- Gives a signal at both ends of a pallet truck's 120 mm lift.
- Two inductive switches, 12 mm in diameter, range 4 mm on steel, sit in a fixed wall at heights 450 and 570 mm. Their faces are at y 205.5, and the wall's face at y 204.
- The target rides on the front face of the rising fork plate, which stands at y 229 at both ends of the lift and moves up to 12 mm farther back between them.
- Lowered it faces the lower switch, raised the upper one, on the same vertical line.
- Welded frames on both sides: allow for several millimetres of misplacement up and across.
- No load; dry indoor air. 300 a year.

The switches need steel within 4 mm, and the fork plate itself stays 23.5 mm away. A plain slug of round S235 bar, sawn to length and welded on, bridges the distance. It needs no machining, and a round piece can't be fitted the wrong way round.

At 22 mm long, its face comes to y 207: 1.5 mm from the switch and 3 mm from the wall. A switch rated at 4 mm is sure to respond only within 81% of that, 3.2 mm. That leaves 1.7 mm for errors in the frames' depth away from the switch, and 1.5 mm toward it before the target strikes it. The switches are threaded into the wall, so a larger error is taken out by turning them in or out at assembly.

The diameter is 30, against the switch's 12. The sensing face so stays fully covered with the target up to 9 mm off centre in any direction, which takes in the scatter of welding.

The model, in FreeCAD:

```python
"""Switch target. Its welded end lies on z = 0; +z here is the truck's -y, from the fork plate toward the switches."""

import FreeCAD as App
import Part
from FreeCAD import Vector

UP = Vector(0, 0, 1)
TARGET_D = 30
TARGET_L = 22

target = Part.makeCylinder(TARGET_D / 2, TARGET_L, Vector(0, 0, 0), UP)

result = target
Part.show(result)
```
